A pipette's dial shows microlitres on this ring, ten digits to a turn. Heights are from the face it rests on, the 13.9 mm collar of the tens ring.
- A fixed tube, 11.1 mm across, rises 3.5 mm inside it.
- The spindle's hexagon, 6 mm across flats, turns it, and slides through it when the plunger is pressed. At the spindle's highest setting, the full hexagon starts at 3.8.
- Once a turn it moves a PA6 pinion by a quarter turn, and otherwise locks it. The pinion has eight teeth of module 0.8, 11.25 mm from the dial's axis. All reach a height of 0.9; every other one reaches 1.95.
- Two opposite spring noses of 0.9 mm radius, 9.1 mm apart when free, act between 5.9 and 10.8. They must click at each digit, and press with 2.4 N on a 10 mm hub.
- A fixed cap starts at 5.9 with a 14.7 mm bore, closing to 10.4 mm above 10.8.
- Yearly need: 20,000.

Pressing the plunger must not change the reading, but dialling must. The ring therefore has a hexagonal hole in which the spindle slides. It is 6.28 mm across flats at the bottom and 6.13 mm at the top. The play is about 2° each way, small beside the 36° of one digit.

Injection-moulded acetal gives fine teeth and runs well against the PA6 pinion. All features lie along the pull.

From below come two carry teeth, 1.1 mm high, which turn the eight-tooth pinion by 2/8 of a turn. Next is a smooth track, 17.3 mm across and 1.2 mm high, on which the pinion's longer teeth ride and lock. The gap between the carry teeth runs on up through this track, to let one long tooth through. It stops below the digit band, which stays unbroken for 3.3 mm.

The 10 mm hub has ten V notches, 0.4 mm deep with 25° flanks. With 11° of friction, the noses resist with 2 x 2.4 x 5 x tan 36° = 17 N mm. An even number of notches lets both noses drop in together.

CAD program (build123d, mm):

```python
"""Units ring. Its hub slides on the spindle's hexagon and has a shallow V for each microlitre."""

import math
from build123d import *

DRAFT = 0.6
PLAY = 0.2                      # running room between mouldings
DECK_Z = 21
TUBE_OD = 11.4
MODULE = 0.8
RING_TEETH = 20
BACKLASH = 0.16
DIGITS = 10
DRUM_R, ROOT_R = MODULE * (RING_TEETH / 2 + 0.8), MODULE * (RING_TEETH / 2 - 1.3)
CARRY_T = 1.1
LOCK_T = 1.2
BAND_T = 3.3
GEAR_T = 1.1
COLLAR_T = 0.2                  # a driven ring carries the next on a collar, so that their teeth pass clear
DRUM_T, DRIVEN_T = LOCK_T + BAND_T, GEAR_T + COLLAR_T
RING_PITCH = CARRY_T + DRUM_T + GEAR_T
TENS_Z = 27
UNITS_Z = TENS_Z + RING_PITCH
HUB_R, HUB_TOP_Z, WEB_T, NOTCH_DEPTH, NOTCH_FLANK = 5, 45, 1.5, 0.4, 25
SPINDLE_AF = 6
ON_BASE = (Align.CENTER, Align.CENTER, Align.MIN)
SLOPE = math.tan(math.radians(DRAFT))


def turned(*points):
    """A solid of revolution about z from (radius, height) points."""
    with BuildPart() as part:
        with BuildSketch(Plane.XZ):
            Polygon(*points, align=None)
        revolve(axis=Axis.Z)
    return part.part


def tooth(teeth, root, tip):
    """One involute tooth on +x, thinned for backlash."""
    pitch_r = MODULE * teeth / 2
    base = pitch_r * math.cos(math.radians(20))

    def flank(radius):
        involute = lambda r: math.tan(math.acos(min(base / r, 1))) - math.acos(min(base / r, 1))
        angle = math.pi / 2 / teeth - BACKLASH / 2 / pitch_r + involute(pitch_r) - involute(radius)
        return radius * math.cos(angle), radius * math.sin(angle)

    with BuildSketch() as sketch:
        with BuildLine():
            Polyline((root - 0.3, 0), flank(root - 0.1), flank(base))
            ThreePointArc(flank(base), flank(pitch_r), flank(tip))
            RadiusArc(flank(tip), (tip, 0), tip)
            mirror(about=Plane.XZ)
        make_face()
    return sketch.sketch


def ring(base_z, drum_t, carries, driven):
    """A digit ring, from below: two carry teeth, a smooth locking track with their notch, the unbroken digit band, twenty driven teeth, a collar."""
    low, step = CARRY_T * carries, 360 / RING_TEETH
    reach = DRUM_R + 1
    flare = reach * math.tan(math.radians(step / 2))
    one = tooth(RING_TEETH, ROOT_R, DRUM_R - 0.02)
    with BuildPart() as part:
        with BuildSketch(Plane.XY.offset(low)):
            Circle(DRUM_R)
        extrude(amount=drum_t)
        if carries:
            with BuildSketch() as carry:
                Circle(ROOT_R)
                with PolarLocations(0, 2, start_angle=-step / 2, angular_range=2 * step):
                    add(one)
            extrude(amount=low)
            with BuildSketch(Plane.XY.offset(low)):
                Polygon((0, 0), (reach, -flare), (reach, flare), align=None)
                add(carry.sketch, mode=Mode.SUBTRACT)
            extrude(amount=LOCK_T, mode=Mode.SUBTRACT)
        if driven:
            with BuildSketch(Plane.XY.offset(low + drum_t)):
                Circle(ROOT_R)
                with PolarLocations(0, RING_TEETH, start_angle=step / 2):
                    add(one)
            extrude(amount=GEAR_T)
            with Locations((0, 0, low + drum_t)):
                Cylinder(ROOT_R, DRIVEN_T, align=ON_BASE)
        bore = TUBE_OD / 2 + PLAY / 2 - (base_z - DECK_Z) * SLOPE
        add(turned((0, 0), (bore, 0), (bore - 7 * SLOPE, 7), (0, 7)), mode=Mode.SUBTRACT)
    return part.part


drum_top, top = CARRY_T + DRUM_T, HUB_TOP_Z - UNITS_Z
web, rise = drum_top - WEB_T, math.tan(math.radians(NOTCH_FLANK))
with BuildPart() as part:
    add(ring(UNITS_Z, DRUM_T, True, False))
    add(turned((0, web), (ROOT_R, web), (ROOT_R, drum_top), (0, drum_top)))
    with BuildSketch(Plane.XY.offset(drum_top)):
        Circle(HUB_R)
        with PolarLocations(HUB_R - NOTCH_DEPTH, DIGITS):
            Polygon((0, 0), (rise, -1), (rise, 1), align=None, mode=Mode.SUBTRACT)
    extrude(amount=top - drum_top)
    with BuildSketch(Plane.XY.offset(web)):
        RegularPolygon(SPINDLE_AF / 2 + 0.14, 6, major_radius=False)
    extrude(amount=top - web, taper=DRAFT, mode=Mode.SUBTRACT)

result = part.part
```
